- Sits in the bottom of a soap pump's cylinder, between the inlet valve and the return spring. It limits the ball's lift, carries the spring and stops the plunger at the end of its stroke.
- Datum: the ledge it stands on, up positive.
- Well above the ledge: 12.0 mm, widening to 12.3 mm at +9.2 mm. Valve chamber below: 9 mm, with four ribs that rise to the ledge and keep the ball within 0.4 mm of the axis.
- Glass ball of 5 mm, its top at −1.5 mm when shut; it should lift 1 to 2 mm.
- Spring: 11 mm outside, 9 mm inside, lower end at +1.2 mm, 8 to 20 N.
- Plunger's foot: a ring 7.7 mm outside and 5.2 mm inside, to be stopped at +9.2 mm.
- The foot presses with 100 N in use, and once with 270 N in assembly.
- Soap must always get through, also with the plunger down, by a passage no smaller than a 2 mm bore.
- 100,000 a year.

The 270 N of assembly is the hardest load, so the stop is a hollow post straight under the plunger's foot. The post tapers to 8.1 mm outside and opens to 6.1 mm inside at its top. Less its slot, it meets the foot on about 14.7 mm², which gives 18 MPa. PP yields at about 32 MPa. At 8.4 mm across its root, the post fits inside the spring's 9 mm.

The ring is 1.2 mm thick and 12.1 mm across, a light press in the well; the spring then keeps it down. Two flats, 11 mm apart, leave room for the gate's stub.

A 1.2 mm bar crosses the 5.8 mm bore, level with the underside, and stops the ball after 1.5 mm. About 19 mm² stays open beside it, against 3.1 mm² for a 2 mm bore. A slot across the upper half of the post, 1.5 mm wide at the top, keeps a way open to the chamber when the plunger is down.

CAD program (FreeCAD, mm):

```python
"""Ball cage. The spring stands on its ring, round a post that stops the stem. A bar limits the inlet ball's lift; a flat takes the gate."""

from math import radians, tan
import FreeCAD as App
import Part
from FreeCAD import Vector

STROKE = 11
BODY_D, BODY_H, SHOULDER_ANGLE = 67, 143.8, 15
BASE_Z = 1.5
SHEET = 0.6
BODY_BORE = BODY_D - 2 * SHEET
NECK_E = 25
NECK_H = 10.2
GASKET_T = 1.5
SQUEEZE = 0.3
WALL = 1
WEB = 1.2
DRAFT = 1
SNUG = 0.1
GATE_ROOM = 0.5
SLIT_W = 1.2
RIM_H = 4
WELL_D = 12
RETAINER_L = 14
FOOT_L = 7
PISTON_H = 4.4
SPRING_L = 26
POST_D, POST_BORE = 8.4, 5.8  # the cage's post, on which the stem's foot ends the stroke
BAR_W = 1.2


def rise(d):
    """Height of the shoulder above the body's edge, at diameter d. Its flat rim lies on that edge."""
    return SHEET + max(BODY_BORE - d, 0) / 2 * tan(radians(SHOULDER_ANGLE))


def taper(length, angle=DRAFT):
    """What draft adds to a diameter over this length."""
    return 2 * length * tan(radians(angle))


BODY_Z = BASE_Z + SHEET
BODY_TOP = BODY_Z + BODY_H
NECK_TOP = BODY_TOP + rise(NECK_E) + NECK_H
FLANGE_Z = NECK_TOP + GASKET_T - SQUEEZE
RIM_Z = FLANGE_Z + WEB + RIM_H
STOP_Z = RIM_Z - RETAINER_L
PISTON_Z = STOP_Z - WEB - WALL - PISTON_H
SPRING_Z = PISTON_Z - SPRING_L
CAGE_Z = SPRING_Z - WEB
POST_H = PISTON_Z - FOOT_L - STROKE - CAGE_Z

ring_w = WELL_D - 2 * GATE_ROOM
ring = Part.makeCylinder((WELL_D + SNUG) / 2, WEB).common(
    Part.makeBox(ring_w, 2 * WELL_D, WEB, Vector(-ring_w / 2, -WELL_D, 0))
)
post = Part.makeCone(POST_D / 2, (POST_D - taper(POST_H)) / 2, POST_H - WEB, Vector(0, 0, WEB))
bore = Part.makeCone(POST_BORE / 2, (POST_BORE + taper(POST_H)) / 2, POST_H)
bar_l = POST_BORE + WALL
bar = Part.makeBox(bar_l, BAR_W, WEB, Vector(-bar_l / 2, -BAR_W / 2, 0))

# a slot keeps the way open when the stem is down
slot_top = SLIT_W + taper(POST_H)
slot_bottom = slot_top - taper(POST_H / 2)
slot_y = -WELL_D / 2
slot_section = Part.makePolygon(
    [
        Vector(-slot_bottom / 2, slot_y, POST_H / 2),
        Vector(slot_bottom / 2, slot_y, POST_H / 2),
        Vector(slot_top / 2, slot_y, POST_H),
        Vector(-slot_top / 2, slot_y, POST_H),
        Vector(-slot_bottom / 2, slot_y, POST_H / 2),
    ]
)
slot = Part.Face(slot_section).extrude(Vector(0, WELL_D, 0))

result = ring.fuse(post).cut(bore).fuse(bar).cut(slot).removeSplitter()
Part.show(result)
```
